Design the jaw that holds the lock nuts in a cord clamp. The clamp sits at the rear of a 60 A site plug and keeps a 670 N cord pull off the terminals, shared with an opposite jaw.

Distances are from the cord's axis, positive toward this jaw's side:
- Seat in the frame when shut: −3.5 mm. Grip face then: +10 mm.
- Passage at the seat: 17.3 mm along the cord and 67.3 mm across it. Two guide ribs on one long wall, 2.6 mm wide and 1.2 mm high there, stand 12.75 mm either side of centre.
- Two M5 × 40 screws, 25.5 mm either side of centre, have their heads seated at −14.4 mm when shut. The jaws open by 17 mm in all.
- Lock nuts: 8 mm across flats, up to 9.24 mm across corners, 6.2 mm high. The screws must pass right through them even when wide open.
- Screw load: up to 1,100 N each, tightened to 1.75 N m.
- Cords: rubber, 26.7 to 36.8 mm thick.

The clamp lies in mud and rain. Yearly need: 20,000.

Screw length decides this jaw's shape. With the clamp wide open, a 40 mm screw passes its nut only if the nut's seat is within 40 − 14.4 − 17 − 6.2 = 2.4 mm of the axis. I put the seat at 1 mm, so the screw shows 1.4 mm. The ears therefore reach in to the frame's seat and are 17.5 mm thick, with 4.5 mm of plastic under each nut.

The nuts go in from outside, and the screws pull them against the pocket floors. The flats stop them turning. The pocket corners lie on an 8.6 mm circle at the floor, so the nuts' corners bite in and stay while the screws are out. Standard M5 nuts may measure as little as 8.79 mm there, and a 9 mm circle would leave those 0.21 mm loose, free to drop out. Now they bite by 0.19 mm across the corners, and sharp 9.24 mm nuts by 0.64 mm, so the nuts are pressed home.

The jaw is injection moulded in glass-filled nylon, a V0 grade; the glass is there to bear 1,100 N a screw. All pockets, holes and guide grooves open along the screws, so no slides are needed.

The saddle's radius of 18.5 mm suits the thickest cord. Two pockets, 2.4 mm wide, relieve the thick middle and leave three ribs across the cord to bite its jacket.

The model, in CadQuery:

```python
"""Nut jaw. z runs outward along the screws, and z = 0 is 7.5 mm from the cord's axis when the clamp is shut; y runs along the cord."""

from math import cos, radians, sin, tan
import cadquery as cq

DRAFT, WALL, PLAY = 0.6, 3, 0.25
SLOPE = tan(radians(DRAFT))
WEB_T = 4
PILLAR_X = 7.5
GUIDE_Y, GUIDE_W, GUIDE_H = 12.75, 2.6, 1.3
JAW_W = 17
JAW_EAR = 6.5
JAW_H = 20
JAW_ARCH = 55
SADDLE_R = 18.5
SADDLE_H = 2.5
NUT_JAW_L, NUT_JAW_Z = 66.5, WEB_T - 2 * PILLAR_X
JAW_POCKET = (38, 2.4)
CLAMP_X = 25.5
CLAMP_HOLE_D = 5.5
CLAMP_NUT_FLATS, CLAMP_NUT_Z = 8, NUT_JAW_Z + 4.5
NUT_POCKET_D = 8.6  # the corners of the nuts, 8.79 to 9.24 across, bite in like a knurl


def drafted(d, start, end):
    """A boss or core pin along z that is d across at its start and narrows toward its end."""
    return (
        cq.Workplane("XZ")
        .polyline([(0, start), (d / 2, start), (d / 2 - abs(end - start) * SLOPE, end), (0, end)])
        .close()
        .revolve(360, (0, 0, 0), (0, 1, 0))
    )


def hexagon(flats, corner_r):
    r = flats / 2 / cos(radians(30))
    corners = [(r * cos(radians(a)), r * sin(radians(a))) for a in range(30, 390, 60)]
    return cq.Sketch().polygon(corners + corners[:1]).circle(corner_r, mode="i")


def groove_outline(growth):
    return (
        cq.Sketch()
        .rect(GUIDE_W + 2 * PLAY + 2 * growth, 2 * GUIDE_H - PLAY + 2 * growth)
        .vertices()
        .fillet(0.5 + growth)
    )


def jaw_blank(length, base):
    body = (
        cq.Workplane("XZ")
        .moveTo(-JAW_ARCH / 2, JAW_EAR)
        .threePointArc((0, JAW_H), (JAW_ARCH / 2, JAW_EAR))
        .lineTo(length, JAW_EAR)
        .lineTo(length, base)
        .lineTo(-length, base)
        .lineTo(-length, JAW_EAR)
        .close()
        .extrude(JAW_W, both=True)
    )
    saddle = cq.Workplane("XZ").center(0, SADDLE_H - SADDLE_R).circle(SADDLE_R).extrude(JAW_W, both=True)
    outline = (
        cq.Workplane("XY", origin=(0, 0, base))
        .placeSketch(cq.Sketch().rect(length, JAW_W).vertices().fillet(1.5))
        .extrude(JAW_H + 1 - base, taper=DRAFT)
    )
    body = body.cut(saddle).intersect(outline)

    # grooves for the frame's guide ribs
    height = JAW_H - base
    groove = (
        cq.Workplane("XY", origin=(0, JAW_W / 2, base))
        .placeSketch(groove_outline(0), groove_outline(height * SLOPE).moved(cq.Location((0, 0, height))))
        .loft()
    )
    hole = drafted(CLAMP_HOLE_D + 0.1, base, JAW_EAR)
    for side in (1, -1):
        body = body.cut(groove.translate((side * GUIDE_Y, 0, 0)))
        body = body.cut(hole.translate((side * CLAMP_X, 0, 0)))
    return body


def jaw_pockets(jaw, base):
    # two pockets follow the jaw's back, and leave three ribs that bite the cord
    return (
        cq.Workplane("XY", origin=(0, 0, base))
        .rarray(1, 6.5, 1, 2)
        .rect(*JAW_POCKET)
        .extrude(JAW_H - base, taper=DRAFT)
        .intersect(jaw.translate((0, 0, -WALL)))
    )


# reaches in to the frame's seat, so that the screws pass right through its lock nuts over the whole range
part = jaw_blank(NUT_JAW_L, NUT_JAW_Z)
part = part.cut(jaw_pockets(part, NUT_JAW_Z))

growth = JAW_H * SLOPE
nut_pocket = (
    cq.Workplane("XY", origin=(0, 0, CLAMP_NUT_Z))
    .placeSketch(
        hexagon(CLAMP_NUT_FLATS + 0.1, NUT_POCKET_D / 2),
        hexagon(CLAMP_NUT_FLATS + 0.1 + 2 * growth, NUT_POCKET_D / 2 + growth).moved(cq.Location((0, 0, JAW_H))),
    )
    .loft()
)
for side in (1, -1):
    part = part.cut(nut_pocket.translate((side * CLAMP_X, 0, 0)))

result = part
```
